Please design the rod of a short hydraulic cylinder, 50 a year. It joins a piston above to a crosshead below, whose top face is the datum.

The crosshead has an M14 × 1.5 thread, 21.5 mm deep. The piston's underside sits 49.5 mm above the datum. The piston has a 16 mm recess, 8 mm deep, then M14 × 1.5 up to its top, 26 mm above its underside; nothing may stand out above that. In between, the rod slides 25 mm through a 22 mm bore with a rod seal and a wiper.

It pushes with 11.3 kN and pulls with up to 13.1 kN. Side loads are taken elsewhere. No oil may creep through the piston's thread. The lower part is out in mud and rain.

A seal runs on this rod and mud reaches it, so the surface comes first: C45, turned, ground and hard-chromed 20 µm thick, to 21.94 mm in a 22 mm bore. Threads and neck stay unplated.

Both ends clamp against shoulders, so the push passes through faces and not through threads. The lower stud is 19 mm long and stops short of its hole's end. The upper one reaches 25.5 mm above its shoulder, 0.5 mm below the piston's top.

Under the upper thread a 15.95 mm neck, 7.5 mm long, centres the piston. Its groove holds a 1.5 mm O-ring, which closes the leak path through the thread.

The weakest sections are the 11.7 mm thread reliefs: 13,100 N over 107 mm² is 122 MPa, before tightening. C45 carries that.

CAD program (FreeCAD, mm):

```python
"""Piston rod."""

import math
import FreeCAD as App
import Part
from FreeCAD import Vector

M14_FINE = (14, 1.5)
PLAY = 0.05  # off the shaft in a running or slip fit
TAIL_Y = 55
TAIL_Z = 225
TOGGLE_L = 42
CROSSHEAD_Y = 22
CROSSHEAD_TOP = 52
TOGGLE_LEAN = math.degrees(math.asin((TAIL_Y - CROSSHEAD_Y) / TOGGLE_L))
CROSSHEAD_Z = TAIL_Z + TOGGLE_L * math.cos(math.radians(TOGGLE_LEAN))
PISTON_ROD_D = 22
STROKE = 25
OPEN_STROKE = 9.5
CLOSE_STROKE = STROKE - OPEN_STROKE
SPIGOT = 8
GLAND_H = 30
GLAND_Z = 315
BARREL_Z = GLAND_Z + GLAND_H - SPIGOT
PISTON_Z = BARREL_Z + CLOSE_STROKE
ROD_FREE = PISTON_Z - CROSSHEAD_Z - CROSSHEAD_TOP
ROD_STUDS, ROD_RELIEF = (19, 25.5), (11.7, 3)
ROD_NECK, NECK_GROOVE = (16, 7.5), (13.7, 2, 3.5)  # centres the piston; its groove for a 1.5 mm O-ring: diameter, width, height


def turned(outline):
    """A closed outline of (radius, height), revolved."""
    corners = [Vector(r, 0, h) for r, h in outline]
    face = Part.Face(Part.makePolygon(corners + corners[:1]))
    return face.revolve(Vector(0, 0, 0), Vector(0, 0, 1), 360)


def solid_of(outline):
    """A turned solid from its outside, end to end."""
    return turned([(0, outline[0][1]), *outline, (0, outline[-1][1])])


def groove(d, width, at, out):
    """A groove in a shaft of radius out, from height at upward."""
    return turned([(d / 2, at), (out + 1, at), (out + 1, at + width), (d / 2, at + width)])


ROD_R, NECK_R, ROD_STUD_R = PISTON_ROD_D / 2 - PLAY, (ROD_NECK[0] - PLAY) / 2, M14_FINE[0] / 2  # the first is under the chrome
ROD_TOP, NECK_TOP = ROD_FREE + ROD_STUDS[1], ROD_FREE + ROD_NECK[1]
ROD_OUTLINE = [(ROD_STUD_R - 1, ROD_TOP), (ROD_STUD_R, ROD_TOP - 1), (ROD_STUD_R, NECK_TOP), (NECK_R - 0.4, NECK_TOP), (NECK_R, NECK_TOP - 0.4), (NECK_R, ROD_FREE), (ROD_R, ROD_FREE),
               (ROD_R, 1.5), (ROD_R - 0.8, 0), (ROD_STUD_R, 0), (ROD_STUD_R, 1 - ROD_STUDS[0]), (ROD_STUD_R - 1, -ROD_STUDS[0])]


def make_piston_rod():
    rod = solid_of(ROD_OUTLINE)
    for at in (-ROD_RELIEF[1], NECK_TOP):
        rod = rod.cut(groove(*ROD_RELIEF, at, ROD_STUD_R))
    rod = rod.cut(groove(*NECK_GROOVE[:2], ROD_FREE + NECK_GROOVE[2], NECK_R))
    return rod.removeSplitter()


result = make_piston_rod()
Part.show(result)
```
